- Removable rear panel of the cupboard under a grill.
- Datum: x from the centreline, z from the lower edge of the cupboard's side panels, which are 418 high.
- It lies on the side panels' rear returns, whose inner edges are at x ±254. They have 3.8 mm pilots at x ±266, z 40 and 378 for 4.8 mm tapping screws with 9.1 mm heads.
- Each side panel may stand up to 1.5 mm off its place sideways, from play in the frame.
- Bottom pan and grill head lie 0.5 mm beyond the side panels' lower and upper ends.
- No load except knocks and handling; rain from outside.
- 2,000 a year.

A cover this size in thin sheet drums and bows unless its long edges are stiffened. I fold the top and bottom forward by 16 mm and leave the sides flat, where they are screwed to the returns. The sheet is 1.2 mm 430 stainless, laser cut, with two bends.

The panel is 556 mm wide and laps 24 mm over each return. The folded edges are shorter, 502 mm, so they enter between the returns with 3 mm at each side. That is twice the 1.5 mm a side panel can be out of place.

The screw holes are 7 mm for 4.8 mm screws, which takes up 1.1 mm of that play in any direction; beyond that, the side panel has to be pulled over a little. Over the folds the panel is 418 mm high, like the sides, and keeps the same 0.5 mm gaps.

CAD program (OpenSCAD, mm):

```openscad
// Cart back.

$fn = 96;

T = 1.2;
BEND = 2 * T;  // outside radius of a plain bend
SIDES = [-1, 1];
HEAD_Z = 594;
LEG_PLAY = 1.5;  // round each leg where it enters the head
LEG_LIP = 16;
PAN_Z = 175;
CART_H = HEAD_Z - PAN_Z - 1;
BACK_X = 266;
BACK_LAP = 12;
BACK_SCREWS = [for (s = SIDES, z = [40, CART_H - 40]) [s * BACK_X, z]];

x = BACK_X - BACK_LAP - 2 * LEG_PLAY;

// points of an arc about c, from angle a to angle b
function arc(c, r, a, b, n = $fn / 4) =
    [for (i = [0 : n]) c + r * [cos(a + (b - a) * i / n), sin(a + (b - a) * i / n)]];

module plate() {
    rotate([90, 0, 0])
        linear_extrude(T)
            difference() {
                translate([0, CART_H / 2])
                    offset(r = 3)
                        offset(delta = -3)
                            square([2 * (BACK_X + BACK_LAP), CART_H - 2 * BEND], center = true);
                screws();
            }
}

module screws() {
    for (p = BACK_SCREWS)
        translate(p)
            circle(r = 3.5);  // wide, for the play of the legs
}

// the middle of the sheet, with a flange bent forward at the bottom and the top
module channel() {
    low = [-BEND, BEND];
    high = [-BEND, CART_H - BEND];
    rotate([90, 0, 90])
        linear_extrude(2 * x, center = true)
            polygon(concat(
                [[-LEG_LIP, 0]],
                arc(low, BEND, -90, 0),
                arc(high, BEND, 0, 90),
                [[-LEG_LIP, CART_H], [-LEG_LIP, CART_H - T]],
                arc(high, BEND - T, 90, 0),
                arc(low, BEND - T, 0, -90),
                [[-LEG_LIP, T]]
            ));
}

union() {
    plate();
    channel();
}
```
